This ring locates a robot's tool on the tool changer. A matching ring on the tool will be made to suit it. Heights are downward from the body face it bolts to, angles from +x.

- Body: centring foot 25 mm across and 2 mm high; M3 threads at R16.5, 0/90/180/270°; two 3 mm dowels at R16.5, 225° and 315°, standing 3 mm proud.
- Two pilot pins with 3 mm shanks, to be held at R16.5, 45° and 135°.
- A plastic ring with a 44.1 mm bore surrounds it.
- Gripping jaws work inside a 25 mm circle.
- Docking plane at 8.5 mm.
- Repeat position within 0.01 mm, without play.
- Clamp force at the joint: about 550 N net. It must resist 30 N m of torque, or 7.5 N m of bending.
- Thousands of dockings; 300 rings a year.

Play rules out pins as the final location, so the ring carries face teeth, which centre as they are pulled together. They sit as far out as the 44.1 mm bore allows: 36 teeth between diameters of 40 and 44 mm.

The flank angle follows from the clamp. At 20°, torque parts the faces with 30 / 0.021 × tan 20° = 520 N, just under the 550 N at hand. Bending tips the tool only at 550 × 0.021 = 11.5 N m, though the teeth on one side begin to part at about half of that.

The material is steel C45, turned from bar. Holes and teeth are milled in one holding, then the teeth are induction hardened, and back and flanks ground. Straight flanks suit a plain wheel, and a relief above them gives it room to run out.

Inside the teeth the face is set back 1.5 mm, so only teeth touch. The screw heads sink into 6.4 mm counterbores that end at R19.7, just clear of the teeth.

The part in build123d (millimetres):

```python
"""Coupling, teeth down: z = 0 is the docking plane, where tooth and gap are equally wide, and z runs up to the body face at 8.5."""

from math import cos, radians, sin, tan
from build123d import *

CLEARANCE = {2.5: 2.9, 3: 3.4, 4: 4.5}
EDGE, LEAD_IN = 0.3, 0.5
COUNTERBORE_D, COUNTERBORE_H = 6.4, 3.3  # for M3 cap screws
DOWEL_D = 3
SLIP = 0.03
FACE_Z = 7.5  # underside of the plastic ring, above the pilot pins' tips
RING_H = 8
BODY_Z = FACE_Z + RING_H
FOOT_D = 25
COUPLING_Z = 7
COUPLING_D, COUPLING_H = 44, BODY_Z - COUPLING_Z
TEETH, TEETH_BORE, FLANK_ANGLE, ADDENDUM, DEDENDUM = 36, 40, 20, 0.5, 0.6
ROOT_Z = 1.4  # a straight relief above the flanks, where the grinding wheel runs out
DISH_Z = 1.5
COUPLING_HOLE_R = 16.5
COUPLING_SCREW_ANGLES, COUPLING_DOWEL_ANGLES = (0, 90, 180, 270), (225, 315)
PILOT_PIN_ANGLES = (45, 135)  # not opposite, so that a tool fits one way round only
PIN_SHANK_D = 3


def polar(radius, angle, z=0):
    return Vector(radius * cos(radians(angle)), radius * sin(radians(angle)), z)


def around(radius, angles, z=0):
    return [polar(radius, angle, z) for angle in angles]


def outline(points, plane=Plane.XZ):
    """A closed sketch; on the default plane, the half section of a turned piece."""
    return plane * Face(Wire.make_polygon(points))


def gap_half_width(radius, z):
    """Half the width of a tooth gap; tooth and gap are equally wide on the pitch plane."""
    return radius * tan(radians(90 / TEETH)) - z * tan(radians(FLANK_ANGLE))


with BuildPart() as gap:
    for radius in (TEETH_BORE / 2 - 0.5, COUPLING_D / 2 + 0.5):
        with BuildSketch(Plane.YZ.offset(radius)):
            half = [(gap_half_width(radius, min(z, DEDENDUM)), z) for z in (-DEDENDUM, DEDENDUM, ROOT_Z)]
            Polygon(*half, *((-y, z) for y, z in reversed(half)), align=None)
    loft(ruled=True)
with BuildPart() as coupling:
    revolve(outline([
        (FOOT_D / 2, DISH_Z + LEAD_IN), (FOOT_D / 2 + LEAD_IN, DISH_Z), (TEETH_BORE / 2, DISH_Z), (TEETH_BORE / 2, -ADDENDUM),
        (COUPLING_D / 2, -ADDENDUM), (COUPLING_D / 2, COUPLING_H - EDGE), (COUPLING_D / 2 - EDGE, COUPLING_H),
        (FOOT_D / 2 + EDGE, COUPLING_H), (FOOT_D / 2, COUPLING_H - EDGE),
    ]), Axis.Z)
    with PolarLocations(0, TEETH):
        add(gap.part, mode=Mode.SUBTRACT)
    with Locations([Pos(at) * Rot(X=180) for at in around(COUPLING_HOLE_R, COUPLING_SCREW_ANGLES, DISH_Z)]):
        CounterBoreHole(CLEARANCE[3] / 2, COUNTERBORE_D / 2, COUNTERBORE_H)
    with Locations(around(COUPLING_HOLE_R, COUPLING_DOWEL_ANGLES)):
        Hole((DOWEL_D + SLIP) / 2)
    with Locations(around(COUPLING_HOLE_R, PILOT_PIN_ANGLES)):
        Hole(PIN_SHANK_D / 2)

result = coupling.part
```
